- Vacuum chamber of a carton gripper. Two hang side by side, centres 190 mm apart, and together cover a top face of about 300 × 300 mm.
- Datum: middle of the top face, y along the chamber.
- Below: 24 bellows cups, Ø33, with G1/8 threads 5 mm long.
- Above: a carrying plate with M5 holes at x = ±55, y = ±42, and a window round the datum, 92 mm across the chamber and 96 along it.
- Inside, along the middle: an ejector Ø28 × 305, drawn out through one end. Its air nipple enters from above at y = -132, G1/4.
- Also on top, at x = 0: vent valve G1/4 at y = 0, vacuum switch G1/8 at y = 100.
- Both ends are closed by removable plates on gaskets.
- Works at 30 kPa below the room's pressure; the two lift 20 kg at 1.5 g.
- The arm carries its weight. 400 a year.

The section is the same from end to end and 400 pieces need only 125 m a year, which suits an extrusion die: it puts metal just where threads need it. Milling from solid would cut most of a bar away.

The profile in 6063-T6 is 120 × 50 mm and is sawn to 312. Top and floor are 2.5 mm where nothing is screwed in. Under each row of cups the floor is 5.5 mm, six turns of G1/8. A rib 22 mm wide and 7 thick along the top takes the G1/4 ports with five turns.

Solid lands in the four corners hold M4 threads for the end plates. The upper ones are at least 15 mm deep, so the M5 threads for the carrying plate stay blind and airtight.

Three rows of eight cups at 39 × 38 mm leave 5 mm or more between neighbours. Between floor and top rib 37.5 mm stay free, so the Ø28 ejector slides in with air all round.

CAD program (CadQuery, mm):

```python
"""Manifold. An extruded vacuum chamber along y. The origin is the middle of the bar, 25 mm below the middle of its top face."""

import cadquery as cq

PITCH = {2.5: 0.45, 3: 0.5, 4: 0.7, 5: 0.8, 6: 1, 8: 1.25, 10: 1.5, 12: 1.75}
G18 = 9.73
G14 = 13.16
CROSS_SCREW_Y = 42
MANIFOLD_W = 120
MANIFOLD_H = 50
MANIFOLD_L = 312
MANIFOLD_WALL, CUP_RIB, PORT_RIB, LAND_W, LAND_TOP, LAND_LOW, SIDE_GROOVE = 2.5, (14, 5.5), (22, 7), 10, 15, 10, (4, 1.2)
END_THREAD = 7
END_SCREWS = [(x, z) for x in (-55, 55) for z in (-20, 20)]
CUP_ROWS = 8
CUP_COLUMNS = 3
CUP_PITCH = (39, 38)
CUPS = [((i - (CUP_COLUMNS - 1) / 2) * CUP_PITCH[0], (k - (CUP_ROWS - 1) / 2) * CUP_PITCH[1]) for i in range(CUP_COLUMNS) for k in range(CUP_ROWS)]
EJECTOR_Y, VACUUM_SWITCH_Y = -132, 100
VENT_VALVE_Y = 0


def blind_thread(m, depth):
    """A tapped hole below z = 0, with its run-out and the drill's point."""
    core, bottom = m - PITCH[m], depth + 2.5 * PITCH[m]
    return (
        cq.Workplane("XZ")
        .polyline([(0, 0), (m / 2, 0), (m / 2, -depth), (core / 2, -depth), (core / 2, -bottom), (0, -bottom - 0.18 * core)])
        .close()
        .revolve(360, (0, 0), (0, 1))
        .val()
    )


MANIFOLD_SCREWS = [(x, y) for x in (-END_SCREWS[-1][0], END_SCREWS[-1][0]) for y in (-CROSS_SCREW_Y, CROSS_SCREW_Y)]
MANIFOLD_THREAD = 11.3


def manifold_chamber():
    x, z, wall = MANIFOLD_W / 2, MANIFOLD_H / 2, MANIFOLD_WALL
    rib, top = CUP_RIB[0] / 2, CUP_RIB[1] - z
    half = [(rib, top), (rib + 1, wall - z), (CUP_PITCH[0] - rib - 1, wall - z), (CUP_PITCH[0] - rib, top), (x - LAND_W, top), (x - LAND_W, LAND_LOW - z), (x - wall - 0.5, LAND_LOW + 2 - z), (x - wall - 0.5, z - LAND_TOP - 2), (x - LAND_W, z - LAND_TOP), (x - LAND_W, z - wall),
            (PORT_RIB[0] / 2 + 2, z - wall), (PORT_RIB[0] / 2, z - PORT_RIB[1])]
    return half + [(-a, b) for a, b in half[::-1]]


groove_w, groove_deep = SIDE_GROOVE
groove_x = (MANIFOLD_W - groove_deep) / 2

bar = (
    cq.Workplane("XY")
    .box(MANIFOLD_W, MANIFOLD_L, MANIFOLD_H)
    .edges("|Y")
    .chamfer(1)
    .cut(cq.Workplane("XY").pushPoints([(-groove_x, 0), (groove_x, 0)]).box(groove_deep, MANIFOLD_L, groove_w))
    .cut(cq.Workplane("XZ").polyline(manifold_chamber()).close().extrude(MANIFOLD_L / 2, both=True))
    .cut(cq.Workplane("XY").pushPoints(CUPS).circle(G18 / 2).extrude(-MANIFOLD_H))
)
for y, d in ((EJECTOR_Y, G14), (VENT_VALVE_Y, G14), (VACUUM_SWITCH_Y, G18)):
    bar = bar.cut(cq.Workplane("XY").center(0, y).circle(d / 2).extrude(MANIFOLD_H))

bar = bar.cut(
    cq.Workplane("XY", origin=(0, 0, MANIFOLD_H / 2))
    .pushPoints(MANIFOLD_SCREWS)
    .eachpoint(blind_thread(5, MANIFOLD_THREAD), useLocalCoordinates=True)
)
for s in (-1, 1):
    end = cq.Plane(origin=(0, s * MANIFOLD_L / 2, 0), xDir=(1, 0, 0), normal=(0, s, 0))
    bar = bar.cut(
        cq.Workplane(end)
        .pushPoints(END_SCREWS)
        .eachpoint(blind_thread(4, END_THREAD), useLocalCoordinates=True)
    )

result = bar
```
